This piece carries a robot's wrist on the front of its forearm and houses the roll gearbox. Measured from the forearm's front face, which has a Ø110 bore and twelve M6 threads on Ø134, the gearbox flange seats at 172 mm. That flange is Ø172, with a Ø148 pilot that reaches 62 mm back and twelve M5 screws on Ø162. A turning tube of Ø44 passes along the middle, with a Ø45 sleeve for a 45 × 55 × 7 shaft seal, 41 to 48 mm from the forearm. The gearbox is open at its back, so grease must be held there; it arrives through two M6 fittings on Ø76. A brake stop bends the rear face with about 1,500 Nm. 150 are made a year.

Everything here is round and on one axis, and pilots and seal seat must run true to each other. That makes it a turned part, from 6061-T6 hollow bar, anodised black.

A web from 38 to 48 mm closes the grease room behind the gearbox and holds the shaft seal against a 3 mm lip. In front of it the bore is Ø148 and the outside Ø156. The thinnest place is a narrow groove, with 3.25 mm of wall at its root, where about 1,200 Nm gives 21 MPa.

Behind the web, a Ø120 neck leaves room for the rear flange's M6 screws. The gap between flange and web is only 26 mm, too short to bring in a 25 mm screw with its head. The screws therefore go in from the front, through twelve M12 × 1.5 holes in the web, which taper plugs then close. The front flange has twelve M5 threads through its 12 mm.

The part in CadQuery (millimetres):

```python
"""Collar. Houses reducer 4 and its grease; the screws of its rear flange go in through tapped holes in its web, which screw plugs then close."""

import math
import cadquery as cq

SLIP = 0.04
M6_CLEAR = 6.6
PORT_SIZE = 12  # a way in for a screw of the rear flange; its thread is that of the taper plug DIN 906 M12 x 1.5 that closes it


def spaced(count, first=0):
    return tuple(first + 360 * k / count for k in range(count))


# hollow cycloidal reducer 300 Nm, ratio 59
R4_FLANGE_D, R4_PILOT = 172, 148
R4_CASE_BOLTS = (5, 162, spaced(12, 15))  # bolts: size, pitch circle diameter, angles
FRONT_D = 160
TUBE_SEAL = (45, 55, 7)
COLLAR_L, COLLAR_D, COLLAR_NECK, COLLAR_WEB, COLLAR_FLANGE_T, COLLAR_PILOT, COLLAR_BORE = 172, 156, 120, 38, 12, 110, 96
COLLAR_BOLTS, COLLAR_SEAM = (6, 134, spaced(12)), (134, 135.5, 154.5)  # the seam: from, to, and the diameter at its root
COLLAR_WALL = 10
COLLAR_FITTINGS = (6, 76, (320, 220))
TUBE4_STOCK = 44


def polar(r, angle):
    return r * math.cos(math.radians(angle)), r * math.sin(math.radians(angle))


def holes(bolts, d, z, depth):
    """Plain holes on a circle of bolts, from height z down."""
    size, pcd, angles = bolts
    places = [polar(pcd / 2, a) for a in angles]
    return cq.Workplane("XY", origin=(0, 0, z)).pushPoints(places).circle(d / 2).extrude(-depth)


COLLAR_FLOOR, COLLAR_SEAL_Z = COLLAR_WEB + COLLAR_WALL, COLLAR_WEB + COLLAR_WALL - TUBE_SEAL[2]
PILOT_R = (COLLAR_PILOT - 2 * SLIP) / 2
COLLAR = [
    (COLLAR_BORE / 2, -5), (COLLAR_BORE / 2 + 1, -6),
    (PILOT_R - 1, -6), (PILOT_R, -5),
    (PILOT_R, 0),
    (FRONT_D / 2 - 1, 0), (FRONT_D / 2, 1),
    (FRONT_D / 2, COLLAR_FLANGE_T),
    (COLLAR_NECK / 2, COLLAR_FLANGE_T),
    (COLLAR_NECK / 2, COLLAR_WEB),
    (COLLAR_D / 2, COLLAR_WEB),
    (COLLAR_D / 2, COLLAR_L - COLLAR_FLANGE_T),
    (R4_FLANGE_D / 2, COLLAR_L - COLLAR_FLANGE_T),
    (R4_FLANGE_D / 2, COLLAR_L - 1), (R4_FLANGE_D / 2 - 1, COLLAR_L),
    (R4_PILOT / 2 + 1, COLLAR_L), (R4_PILOT / 2, COLLAR_L - 1),
    (R4_PILOT / 2, COLLAR_FLOOR),
    (TUBE_SEAL[1] / 2 + 0.5, COLLAR_FLOOR), (TUBE_SEAL[1] / 2, COLLAR_FLOOR - 0.5),
    (TUBE_SEAL[1] / 2, COLLAR_SEAL_Z),
    (TUBE4_STOCK / 2 + 2, COLLAR_SEAL_Z),
    (TUBE4_STOCK / 2 + 2, COLLAR_WEB),
    (COLLAR_BORE / 2, COLLAR_WEB),
]

seam = (
    cq.Workplane("XY", origin=(0, 0, COLLAR_SEAM[0]))
    .circle(FRONT_D / 2)
    .circle(COLLAR_SEAM[2] / 2)
    .extrude(COLLAR_SEAM[1] - COLLAR_SEAM[0])
)

result = (
    cq.Workplane("XZ")
    .polyline(COLLAR)
    .close()
    .revolve(360, (0, 0, 0), (0, 1, 0))
    .cut(holes(COLLAR_BOLTS, M6_CLEAR, COLLAR_FLANGE_T, COLLAR_FLANGE_T))
    .cut(holes(COLLAR_BOLTS, PORT_SIZE, COLLAR_FLOOR, COLLAR_WALL))
    .cut(seam)
    # Threads at their major diameter
    .cut(holes(COLLAR_FITTINGS, COLLAR_FITTINGS[0], COLLAR_FLOOR, COLLAR_WALL))
    .cut(holes(R4_CASE_BOLTS, R4_CASE_BOLTS[0], COLLAR_L, COLLAR_FLANGE_T))
)
```
